- Half of a toy robot's right thigh, on the pelvis side. It turns on the hip pivot and passes its swing to a rocker.
- Datum: hip axis, at the joint with the outer half. x outward, y back, z up; mm.
- Pelvis wall at x = −14 to −16. Its slot, 5.6 each way from y = 0, must stop the thigh at ±14°.
- Rocker fork: 6.4 gap, at x = −19, z = 10.
- Hip pivot: 12 journal. Its fixed crank pin at y = 11 is 5.8 across, with a root 8.5 high.
- Leg link: in the room behind the pivot, x = −12.3 to −3.9.
- Outer half: 5.4 bosses at (−9.3, −45.5), ending at x = 0, and (0, −27), at x = 4; locating hole 2.06 at (−11, 5).
- Knee post at (0, −49), up to 8.6; a 4 mm pin swings 11 behind it.
- Motor leads: two of 1 mm, from the pivot's bore down through the thigh at x = 0, and out under the knee at y = −2.5.
- Loads: 200 N hip to knee; 98 N at the stop. 60,000 a year.

The pelvis leaves no room for a domed thigh, so the inner face is flat at x = −13.6, 0.4 mm from its wall.

- **Hip bearing:** a 12.2 mm hole in the 2 mm wall. The whole 200 N would give 200 / (12 × 2) = 8.3 MPa.
- **Crank pin:** it stays still while the thigh swings, so it needs an arc slot, 6.6 mm wide. The slot spans ±25°, more than the swing, because the pin's root is taller than the pin.
- **Peg:** 6.4 × 4.3 mm with round ends, 10 mm above the axis and reaching x = −20.7. It works the rocker and also stops the swing in the pelvis's slot. There 98 N on about 24 mm² is 4 MPa in shear.
- **Knee:** an 8.85 mm hole, and an arc slot 4.8 mm wide for the steel pin.
- **Closing:** sleeves take the outer half's bosses, and a 1.85 mm pin sets the top.

ABS, moulded; the screws sit in wells on this less visible side.

The model, in FreeCAD:

```python
"""Right thigh inner. It is drawn as the left one, with x outward as in the brief, and mirrored at the end: in the result x points inward, to the pelvis."""

import math
import FreeCAD as App
import Part
from FreeCAD import Vector

WALL = 2
DRAFT = 1
PIN_DRAFT = 0.5
LEG_X = 44
THIGH = 49
LINK_OFFSET = 11  # the short side of each leg's parallelogram
FRONT = App.Placement(Vector(0, 0, 0), App.Rotation(Vector(1, 0, 0), 90))
FLANK = App.Placement(Vector(0, 0, 0), App.Rotation(Vector(1, 1, 1), 120))
FAR = 70
PILOT, BOSS, CLEAR, WELL, SLEEVE, FLOOR = 2.0, 5.4, 2.8, 5.5, 8.1, 2.0  # for the large screws
SPIGOT, LEAD_IN = 1, 0.4  # each boss enters its sleeve so far, and sets the halves to each other; the chamfer at the mouth of a bore


def spline(points, first, last):
    """The smooth cubic through points at even parameters, with first and last as its derivatives at the ends."""
    count = len(points)
    slopes = [first, *(Vector(0, 0, 0) for _ in points[2:]), last]
    for _ in range(40):
        for i in range(1, count - 1):
            slopes[i] = ((points[i + 1] - points[i - 1]) * 3 - slopes[i - 1] - slopes[i + 1]) * 0.25
    poles = [points[0], points[0] + first * (1 / 3)]
    for i in range(1, count - 1):
        poles.append(points[i] * 2 - points[i + 1] + (slopes[i] * 2 + slopes[i + 1]) * (1 / 3))
    poles += [points[-1] - last * (1 / 3), points[-1]]
    curve = Part.BSplineCurve()
    curve.buildFromPolesMultsKnots(poles, [4] + [1] * (count - 2) + [4], [float(k) for k in range(count)], False, 3)
    return curve


def cross_section(x, y0, y1, z0, n, mid, slope):
    """The outline across X at x, below mid: y0 to y1 wide at height mid, down to z0. n: 2 an ellipse, 3 full, 6 nearly square. It leans in from mid by slope, the draft."""
    y, half, high = (y0 + y1) / 2, (y1 - y0) / 2, z0 - mid
    lean = min(slope * abs(high), 0.6 * half)
    fine = []
    for k in range(401):
        t = k * math.pi / 400
        rise = abs(math.sin(t)) ** (2 / n) if 0 < k < 400 else 0
        across = math.copysign(abs(math.cos(t)) ** (2 / n), math.cos(t))
        fine.append(Vector(x, y + (half - lean * rise) * across, mid + high * rise))
    run = [0]
    for a, b in zip(fine, fine[1:]):
        run.append(run[-1] + (b - a).Length)
    points = [fine[0]]
    for k in range(1, 12):
        s = run[-1] * k / 12
        i = max(j for j in range(400) if run[j] <= s)
        points.append(fine[i] + (fine[i + 1] - fine[i]) * ((s - run[i]) / (run[i + 1] - run[i])))
    points.append(fine[-1])
    ways = [Vector(0, -lean, way * high).normalize() * (run[-1] / 12) for way in (1, -1)]
    return Part.Wire([spline(points, *ways).toShape(), Part.LineSegment(points[-1], points[0]).toShape()])


def rounded(s, depth):
    """Rows that close the end s over depth with a dome."""
    x, y0, y1, z0, z1, n = s
    y, out = (y0 + y1) / 2, []
    for f in (0.12, 0.2, 0.3, 0.4, 0.5, 0.6, 0.7, 0.8, 0.87, 0.93, 0.97, 0.99, 1):
        out.append((x + depth * (1 - math.sqrt(1 - f * f)), y + (y0 - y) * f, y + (y1 - y) * f, z0 * f, z1 * f, n))
    return out


def even(rows):
    """Rows at even steps, on curves that pass through the given ones and never overshoot them: a loft through uneven sections bulges."""
    steps = [math.hypot(b[0] - a[0], max(abs(v - u) for u, v in zip(a[1:5], b[1:5]))) for a, b in zip(rows, rows[1:])]
    rates = [[(v - u) / h for u, v in zip(a, b)] for a, b, h in zip(rows, rows[1:], steps)]
    slopes = [rates[0], *([2 * p * q / (p + q) if p * q > 0 else 0 for p, q in zip(a, b)] for a, b in zip(rates, rates[1:])), rates[-1]]
    out, count = [], min(max(round(sum(steps) / 15), 20), 40)
    for i in range(count):
        s, k = i * sum(steps) / (count - 1), 0
        while k < len(steps) - 1 and s > steps[k]:
            s, k = s - steps[k], k + 1
        t, h = s / steps[k], steps[k]
        out.append([(1 + 2 * t) * (1 - t) ** 2 * a + t * (1 - t) ** 2 * h * p + t * t * (3 - 2 * t) * b + t * t * (t - 1) * h * q for a, b, p, q in zip(rows[k], rows[k + 1], slopes[k], slopes[k + 1])])
    return out


def tan(degrees):
    return math.tan(math.radians(degrees))


def polar(radius, degrees, centre=(0, 0)):
    return centre[0] + radius * math.cos(math.radians(degrees)), centre[1] + radius * math.sin(math.radians(degrees))


def oblong(u0, u1, v0, v1, r=0):
    return [(u0, v0, r), (u1, v0, r), (u1, v1, r), (u0, v1, r)]


def contour(plane, height, outline, inset=0.0):
    """The closed wire of an outline at that height over the plane, moved in by inset."""
    points = [Vector(p[0], p[1], 0) for p in outline]
    hand = math.copysign(1, sum(a.cross(b).z for a, b in zip(points, points[1:] + points[:1])))
    corners = []
    for k, p in enumerate(points):
        a, b = (p - points[k - 1]).normalize(), (points[(k + 1) % len(points)] - p).normalize()
        p = p + Vector(-(a + b).y, (a + b).x, 0) * (hand * inset / (1 + a.dot(b)))
        if len(outline[k]) > 2 and outline[k][2]:
            r, half = outline[k][2] - inset, math.acos(a.dot(b)) / 2
            corner = [p - a * (r * math.tan(half)), p + (b - a).normalize() * (r * (1 / math.cos(half) - 1)), p + b * (r * math.tan(half))]
        else:
            corner = [p]
        corners.append([plane.multVec(q + Vector(0, 0, height)) for q in corner])
    edges = []
    for here, there in zip(corners, corners[1:] + corners[:1]):
        if len(here) > 1:
            edges.append(Part.Arc(*here).toShape())
        edges.append(Part.LineSegment(here[-1], there[0]).toShape())
    return Part.Wire(edges)


def pad(plane, side, outline, high, base=0.0, wall=0.0, draft=DRAFT, inset=0.0):
    """An outline raised from base to high on that side, leaning in by draft. With wall: the room inside it, open at the base."""
    levels = (base - bool(wall), high - wall)
    wires = [contour(plane, side * h, outline, inset + wall + (h - base) * tan(draft)) for h in levels]
    if not draft:
        return Part.Face(wires[0]).extrude(plane.Rotation.multVec(Vector(0, 0, side * (levels[1] - levels[0]))))
    return Part.makeLoft(wires, True, True)


def pin(at, start, end, d, draft=0.0):
    """A round pin or hole along X from one height to another; d holds at start, and it widens by draft."""
    foot, way = Vector(start, at[0], at[1]), Vector(math.copysign(1, end - start), 0, 0)
    long = abs(end - start)
    if draft:
        return Part.makeCone(d / 2, d / 2 + long * tan(draft), long, foot, way)
    return Part.makeCylinder(d / 2, long, foot, way)


def lead_in(at, mouth, out, d, deep=LEAD_IN):
    """The chamfer of a bore whose mouth lies at that height and opens toward out, 1 or -1."""
    return pin(at, mouth - out * (deep + 0.1), mouth + out * 0.1, d - 0.2, 45)


def screw_holes(fixings):
    holes = []
    for f in fixings:
        holes += [
            pin(f, f[2] - FLOOR, -FAR, WELL, PIN_DRAFT),
            pin(f, f[2], f[2] - 4, CLEAR),
            pin(f, f[2], f[2] + 2, BOSS + 0.2),
            lead_in(f, f[2] + SPIGOT, 1, BOSS + 0.2),
        ]
    return holes


PIVOT_D = 12
PEG_R, PEG_WIDE, PEG_HIGH, HIP_RANGE = 10, 6.4, 4.3, 14  # the peg by which a thigh works the rocker
THIGH_ROWS = [(-17.6, -18.5, 18.5, -20, 17.5, 4), (4, -20, 19, -21, 21.3, 4), (14, -21.3, 19, -21.6, 22.8, 4), (26, -22, 18.5, -21.5, 21.8, 3.6), (40, -20.5, 17.5, -19.6, 19.6, 3.2)]
THIGH_ENDS = (17.5, 7)
THIGH_FLAT = -13.6  # the inner face, beside the pelvis
KNEE_R = 18.3
KNEE_HALF = 19
KNEE_PIN, KNEE_MEET = SLEEVE, 7  # the shin's top screw post is the knee's journal
THIGH_SCREWS = [(-9.3, -45.5, 0), (0, -27, 4)]
THIGH_DOWEL = (-11, 5)
CRANK_PIN = 5.8
LINK_PIN = (4, 45)
LINK_COVER = [(0, -47), (LINK_OFFSET + 7, -47), (LINK_OFFSET + 7, 9.8, 7.5), (0, 9.8)]


def thigh_body(wall=0.0):
    """A smooth solid through THIGH_ROWS (x down the leg, y0, y1, z0, z1, n), with a dome at each end.
    With wall: the room inside, which reaches 1 past the parting."""
    rows = THIGH_ROWS
    if wall:
        grown = []
        for k, r in enumerate(rows):
            a, b = rows[max(k - 1, 0)], rows[min(k + 1, len(rows) - 1)]
            sides = [r[i] + wall * math.hypot(1, (b[i] - a[i]) / (b[0] - a[0])) * (1 if i % 2 else -1) for i in range(1, 5)]
            grown.append((r[0], *sides, r[5]))
        rows = grown
    start, end = THIGH_ENDS
    first, last = rows[0], rows[-1]
    top = rounded((first[0] + wall, *first[1:]), start - wall)
    bottom = rounded((last[0] - wall, *last[1:]), -(end - wall))
    rows = even(top + rows[1:-1] + bottom[::-1])
    wires = []
    for k, (x, y0, y1, z0, z1, n) in enumerate(rows):
        a, b = rows[max(k - 1, 0)], rows[min(k + 1, len(rows) - 1)]
        steep = min(math.hypot(1, max(abs(b[1] - a[1]), abs(b[2] - a[2])) / (b[0] - a[0])), 4)
        wires.append(cross_section(x, y0, y1, z0, n, 1 if wall else 0, tan(1.5) * steep))
    return Part.makeLoft(wires, True, False, False, 8).rotated(Vector(0, 0, 0), Vector(0, 1, 0), 90)


def knee_barrel(wall=0.0):
    r, h, past = KNEE_R - wall, KNEE_HALF - wall, 1 if wall else 0
    barrel = Part.makeCone(r, r - 0.8, h + past, Vector(past, 0, -THIGH), Vector(-1, 0, 0))
    return barrel.makeFillet(6.5 - wall, [e for e in barrel.Edges if abs(e.CenterOfMass.x + h) < 0.01])


def thigh_bodies(wall=0.0):
    inner = [(THIGH_FLAT, 30), (THIGH_FLAT, -16.5), (-25, -27), (-35, -27), (-35, 30)]
    main = thigh_body(wall).cut(pad(FRONT, 1, inner, 40, -40, draft=0, inset=-wall))
    cover = pad(FLANK, -1, LINK_COVER, -THIGH_FLAT, wall=wall, draft=PIN_DRAFT + 0.1)
    return main.fuse(knee_barrel(wall)).removeSplitter().fuse(cover).removeSplitter()


def link_slot(z, more, width, reach):
    """The arc through which a pin of the link swings about the hinge at the height z."""
    def point(radius, degrees, centre=(0, z)):
        return Vector(0, *polar(radius, degrees, centre))

    a = HIP_RANGE + more
    inner, outer = LINK_OFFSET - width / 2, LINK_OFFSET + width / 2
    upper = point(width / 2, a + 90, polar(LINK_OFFSET, a, (0, z)))
    lower = point(width / 2, -a - 90, polar(LINK_OFFSET, -a, (0, z)))
    arcs = [
        Part.Arc(point(outer, -a), point(outer, 0), point(outer, a)),
        Part.Arc(point(outer, a), upper, point(inner, a)),
        Part.Arc(point(inner, a), point(inner, 0), point(inner, -a)),
        Part.Arc(point(inner, -a), lower, point(outer, -a)),
    ]
    return Part.Face(Part.Wire([arc.toShape() for arc in arcs])).extrude(Vector(reach, 0, 0))


knee_bore = KNEE_PIN + 0.3 + 2 * tan(PIN_DRAFT) * (KNEE_HALF + KNEE_MEET)

peg = pad(FLANK, -1, oblong(-PEG_WIDE / 2, PEG_WIDE / 2, PEG_R - PEG_HIGH / 2, PEG_R + PEG_HIGH / 2, PEG_HIGH / 2 - 0.05), LEG_X - 23.3, 10.5, draft=PIN_DRAFT)
skin = thigh_bodies().fuse(peg).removeSplitter()
left = skin.cut(thigh_bodies(WALL))

# The posts stand over the parting and end within the outer wall
posts = [pin(f, f[2] + SPIGOT, end, SLEEVE, PIN_DRAFT) for f, end in zip(THIGH_SCREWS, (-17.6, -20))]
posts.append(pin(THIGH_DOWEL, 0, THIGH_FLAT + WALL / 2, 4.4, PIN_DRAFT))
for post in posts:
    left = left.fuse(post)
left = left.removeSplitter()

left = left.cut([
    *screw_holes(THIGH_SCREWS),
    link_slot(-THIGH, 4, LINK_PIN[0] + 0.8, -25),
    pin((0, -THIGH), 0, -25, knee_bore),
    lead_in((0, -THIGH), -KNEE_HALF, -1, knee_bore, 0.6),
])
left = left.cut(pad(FLANK, -1, oblong(-8, 3, -THIGH - 22, -THIGH - 13), 5, -1))  # way for the leads
left = left.fuse(pin(THIGH_DOWEL, 0, 3, PILOT - 0.15))
left = left.cut([pin((0, 0), 0, -20, PIVOT_D + 0.2), link_slot(0, 11, CRANK_PIN + 0.8, -20)]).removeSplitter()

result = left.mirror(Vector(0, 0, 0), Vector(1, 0, 0))
Part.show(result)
```
